- Keeps 2 kg of cooked food warm under a grill's lid, and stays about level while the lid swings open.
- Datum: a level axis through two fixed spacers, one in each end of the lid, 10 mm across. Between the lid's end and a nut, each is free from 285.7 to 306.7 mm from the middle plane.
- The part pivots on these spacers and must lift off upward, without tools.
- Two 6 mm wire legs hold up its front. They pivot in it 116 mm ahead of the axis and 14 mm below.
- Room with the lid shut: roof 131 mm above the axis, cooking grates 102 mm below, nearest obstacle 76 mm behind.
- Hot air must pass through. Food contact, smoke, washing up.
- 20,000 a year.

One folded sheet can be shelf, hooks and pivots at once. I use 0.8 mm stainless 304, polished, because it touches food and gets washed.

The shelf is 160 mm deep and 576 mm long, which puts its end flanges at 288 mm, on the free part of the spacers. These flanges are 35 mm deep. Each has a slot 10.3 mm wide, open at the bottom, so the rack hooks over its spacers and its own weight keeps it there. A 6.3 mm hole in each takes a wire leg.

Twenty-three slots, 124 × 12 mm at 24 mm pitch, let hot air through. The rear edge turns up 15 mm to keep food from sliding off backwards. The front edge turns down 10 mm for stiffness: half of 20 N over the length gives about 33 MPa there.

Slots and outline are cut in one stroke, then four flanges are bent. They stop short of the corners, so that they do not collide.

The part in CadQuery (millimetres):

```python
"""Warming rack. Origin on the axis of the two spacers that it hooks over, midway between them; the front is +x"""

import cadquery as cq

PIN_HOLE = 6.3
T = 0.8
RELIEF = 2.5  # flanges stop this short of a corner
RACK_SPACER_D = 10
RACK_Y, RACK_BACK, RACK_FRONT, RACK_TOP, RACK_END, RACK_SLOT, RACK_SLOTS = 288, -29, 131, 11, 35, (124, 12, 24), 23
STAY_TOP = (116, -14)


mid, half, low = (RACK_BACK + RACK_FRONT) / 2, (RACK_FRONT - RACK_BACK) / 2, RACK_TOP - RACK_END
length, width, pitch = RACK_SLOT

# top sheet with its front flange down and its back flange up
sheet = (
    cq.Workplane("XZ")
    .moveTo(RACK_FRONT, RACK_TOP - 10)
    .lineTo(RACK_FRONT, RACK_TOP - 2 * T)
    .tangentArcPoint((-2 * T, 2 * T))
    .lineTo(RACK_BACK + T, RACK_TOP)
    .tangentArcPoint((-T, T))
    .lineTo(RACK_BACK, RACK_TOP + 15)
    .lineTo(RACK_BACK - T, RACK_TOP + 15)
    .lineTo(RACK_BACK - T, RACK_TOP + T)
    .tangentArcPoint((2 * T, -2 * T))
    .lineTo(RACK_FRONT - 2 * T, RACK_TOP - T)
    .tangentArcPoint((T, -T))
    .lineTo(RACK_FRONT - T, RACK_TOP - 10)
    .close()
    .extrude(RACK_Y - RELIEF, both=True)
)

# the same sheet lengthwise, with both ends folded down
ends = (
    cq.Workplane("YZ", origin=(mid, 0, 0))
    .moveTo(RACK_Y, low)
    .lineTo(RACK_Y, RACK_TOP - 2 * T)
    .tangentArcPoint((-2 * T, 2 * T))
    .lineTo(-RACK_Y + 2 * T, RACK_TOP)
    .tangentArcPoint((-2 * T, -2 * T))
    .lineTo(-RACK_Y, low)
    .lineTo(-RACK_Y + T, low)
    .lineTo(-RACK_Y + T, RACK_TOP - 2 * T)
    .tangentArcPoint((T, T))
    .lineTo(RACK_Y - 2 * T, RACK_TOP - T)
    .tangentArcPoint((T, -T))
    .lineTo(RACK_Y - T, low)
    .close()
    .extrude(half - RELIEF, both=True)
)

slots = (
    cq.Workplane("XY", origin=(mid, 0, RACK_TOP))
    .rarray(1, pitch, 1, RACK_SLOTS)
    .slot2D(length, width)
    .extrude(-T)
)
hooks = (
    cq.Workplane("XZ", origin=(0, 0, -RACK_END / 2))
    .slot2D(RACK_END + RACK_SPACER_D + 0.3, RACK_SPACER_D + 0.3, 90)
    .extrude(RACK_Y, both=True)
)
pin_holes = cq.Workplane("XZ").center(*STAY_TOP).circle(PIN_HOLE / 2).extrude(RACK_Y, both=True)

rack = sheet.union(ends).cut(slots).cut(hooks).cut(pin_holes)

result = rack
```
